Second-stage impeller of a server fan. Heights run from the rim of its rotor cup, toward the outlet.
- Rotor cup: 0.8 mm sheet steel, 22 mm outside, 14.7 mm tall, outer edge radius 2.4 mm, four 2 mm holes at 6.8 mm radius in its end. A bush head 7.5 mm across stands 1.5 mm above it.
- Duct: bore 37.7 mm at the rim's height, opening to 38 mm; outlet face at 18.2 mm.
- Upstream: three struts, and a five-blade impeller turning the other way at 15,800 rpm, which leaves swirl.
- Runs at 12,200 rpm, counter-clockwise seen from the outlet, with about 5 mN·m. Must turn the swirl into pressure.
- Balance to G6.3 after assembly.
- Air to 50 °C; UL 94 V-0.
- 300,000 a year.

Incoming swirl has to be straightened, so the blades steepen from about 36° at the front edge to 65° at the back, measured at the hub from the plane of rotation. There are four of them, which shares no factor with the three struts or the five blades ahead.

Each spans 44°, so together they cover 176° and never overlap along the axis. Two mould halves can part without slides, and the hub tapers the right way on each side of a blade.

PBT-GF30 V0 is moulded straight over the steel cup. It fills the four holes as keys, so torque does not depend on grip alone. The wall round the cup is 1.2 mm at the rim.

Tips at 36.8 mm diameter leave 0.45 mm to the duct at the front and about 0.6 mm at the back. Six ribs in the hub's end leave pockets for balancing putty, and an open eye clears the bush. The hub stops 0.8 mm inside the outlet face.

CAD program (CadQuery, mm):

```python
"""Outlet impeller. z = 0 lies 7.8 mm upstream of the rotor cup's rim, and z runs toward the outlet."""

from math import cos, radians, sin, tan
import cadquery as cq

OUTLET_L = 26
DRAFT = 0.6
CUP_D, CUP_T, CUP_R, CUP_Z0, CUP_Z1 = 22, 0.8, 1.6, 7.8, 22.5
CUP_KEY_D, CUP_KEY_R, CUP_KEYS = 2, 6.8, 4
HUB_R, TIP_R, HUB_GAP, HUB_EDGE_R = 12.2, 18.4, 0.8, 1.4
HUB_FLOOR, HUB_RIM_R, HUB_EYE_R, RIB_T, RIBS = 1, 9.6, 4.3, 0.9, 6
BLADE_T, BLADE_Z0, BLADE_CORNER_R, BLADE_STEPS = 1.1, 9.5, 2.5, 6
BLADE_TAPER = 0.6  # how far a blade thins toward its edges
OUTLET_BLADES = dict(length=OUTLET_L, count=4, span=-44, camber=-0.5)
SLOPE = tan(radians(DRAFT))


def turned(*profile):
    """A solid of revolution about z from (r, z) corners."""
    return cq.Workplane("XZ").polyline(profile).close().revolve(360, (0, 0), (0, 1))


def cone(r0, r1, height):
    """A cone standing at the low end of the hub."""
    return cq.Workplane(obj=cq.Solid.makeCone(r0, r1, height, cq.Vector(0, 0, CUP_Z0)))


def ring(part, count):
    """Copies of a part spaced evenly about z."""
    return cq.Workplane("XY").polarArray(0, 0, 360, count).eachpoint(lambda loc: part.val().moved(loc))


def blade_line(length, span, camber, **_):
    """Angle, height and axial thickness of a blade's radial sections, from its low end to its high end."""
    rise = length - HUB_GAP - HUB_EDGE_R - BLADE_T / 2 - BLADE_Z0
    for k in range(BLADE_STEPS + 1):
        u = k / BLADE_STEPS
        steep = rise * (1 + camber * (1 - 2 * u)) / radians(abs(span)) / HUB_R
        yield span * (1.01 * u - 0.005), BLADE_Z0 + rise * (u + camber * u * (1 - u)), BLADE_T * (1 + (1 - BLADE_TAPER * (1 - 2 * u) ** 2) * ((1 + steep**2) ** 0.5 - 1))


def fan_loft(sections, r0, r1):
    """A loft through radial rectangles (angle, z0, z1)."""
    wires = []
    for angle, z0, z1 in sections:
        corners = [cq.Vector(r, 0, z) for r, z in ((r0, z0), (r1, z0), (r1, z1), (r0, z1))]
        wire = cq.Wire.makePolygon(corners, close=True)
        wires.append(wire.rotate(cq.Vector(0, 0, 0), cq.Vector(0, 0, 1), angle))
    return cq.Workplane(obj=cq.Solid.makeLoft(wires))


def under_blade(blades, r1):
    """The room below a blade's middle surface."""
    return fan_loft([(angle, CUP_Z0 - 1, z) for angle, z, _ in blade_line(**blades)], HUB_R - 0.6, r1)


def cup_solid(r, top, edge_r, bottom=CUP_Z0):
    return cq.Workplane("XY", origin=(0, 0, bottom)).circle(r).extrude(top - bottom).edges(">Z").fillet(edge_r)


blades = OUTLET_BLADES

top = blades["length"] - HUB_GAP
floor, height = CUP_Z1 + HUB_FLOOR, top - CUP_Z0
lean = (top - floor) * 2 * SLOPE

span = radians(blades["span"])
plan = (
    cq.Workplane("XY")
    .lineTo(TIP_R, 0)
    .threePointArc(
        (TIP_R * cos(span / 2), TIP_R * sin(span / 2)),
        (TIP_R * cos(span), TIP_R * sin(span)),
    )
    .close()
    .extrude(top)
    .edges("|Z and (not <X)")
    .fillet(BLADE_CORNER_R)
)
blade = fan_loft(
    [(angle, z - t / 2, z + t / 2) for angle, z, t in blade_line(**blades)], HUB_R - 0.8, TIP_R + 1
).intersect(plan)

# under each blade the hub tapers the other way
counter_draft = cone(HUB_R + 0.02, HUB_R + 0.02 + height * 1.5 * SLOPE, height).intersect(
    under_blade(blades, TIP_R)
)

wheel = cone(HUB_R, HUB_R - height * 1.5 * SLOPE, height).edges(">Z").fillet(HUB_EDGE_R)

# Pockets between ribs for the putty with which the finished rotor is balanced to G6.3
rib = (
    cq.Workplane("YZ", origin=(HUB_RIM_R / 2 + 1, 0, 0))
    .polyline([
        (-RIB_T / 2 - lean, floor),
        (RIB_T / 2 + lean, floor),
        (RIB_T / 2, top),
        (-RIB_T / 2, top),
    ])
    .close()
    .extrude((HUB_RIM_R - 1) / 2, both=True)
)
pockets = turned(
    (HUB_EYE_R + RIB_T + 2 * lean, floor),
    (HUB_RIM_R - lean, floor),
    (HUB_RIM_R, top),
    (HUB_EYE_R + RIB_T + lean, top),
).cut(ring(rib, RIBS))
eye = turned((0, CUP_Z1), (HUB_EYE_R, CUP_Z1), (HUB_EYE_R + lean, top), (0, top))

keys = (
    cq.Workplane("XY", origin=(0, 0, CUP_Z1 - CUP_T))
    .polarArray(CUP_KEY_R, 0, 360, CUP_KEYS)
    .circle(CUP_KEY_D / 2)
    .extrude(CUP_T)
)

result = (
    wheel.cut(pockets)
    .cut(eye)
    .union(ring(blade, blades["count"]))
    .union(ring(counter_draft, blades["count"]))
    .cut(cup_solid(CUP_D / 2, CUP_Z1, CUP_R + CUP_T))
    .union(keys)
)
```
